Small amplifier boards stand above the metal deck of a robot, and each needs a support along one edge. The support holds the board's underside 8.6 mm above the deck and must not conduct. Twelve a year.

Two M2 screws, 13 mm apart, pass through board, support and deck. From the line of the screws, the board's edge is 3 mm away on one side, and soldered pins begin 3.5 mm away on the other. Along the edge there are 19 mm.

The worst case is a preamplifier board that is held only here. Its lead socket is 26 mm from the screws and faces down, so plugging in pushes the board up with about 5 N.

Two separate spacers would let the board rock about the screw line, so one block spans both screws. It is black acetal, which insulates, mills cleanly and needs no finish. At a dozen a year it is milled from stock: outline and holes from above, then the back is faced to 8.6 mm.

The block is 19 mm long and 5.5 mm wide. That keeps it 0.25 mm inside the board's edge and 0.75 mm from the pins. The corners have a 1 mm radius.

Plugging in tips the board about the block's far edge, 2.75 mm behind the screws. The screws then pull with 5 × 28.75 / 2.75 = 52 N, or 26 N each, which is little for M2. Both holes are plain 2.4 mm, so the clamping goes straight through to the deck and no thread is cut in plastic.

CAD program (CadQuery, mm):

```python
"""Board pad."""

import cadquery as cq

M2_CLEAR = 2.4
PAD_LONG, PAD_WIDE, PAD_HIGH, PAD_HOLES = 19, 5.5, 8.6, 13

pad = (
    cq.Workplane("XY")
    .rect(PAD_LONG, PAD_WIDE)
    .extrude(PAD_HIGH)
    .edges("|Z")
    .fillet(1)
    .faces(">Z")
    .workplane(origin=(0, 0, PAD_HIGH))
    .rarray(PAD_HOLES, 1, 2, 1)
    .hole(M2_CLEAR)
)

result = pad
```
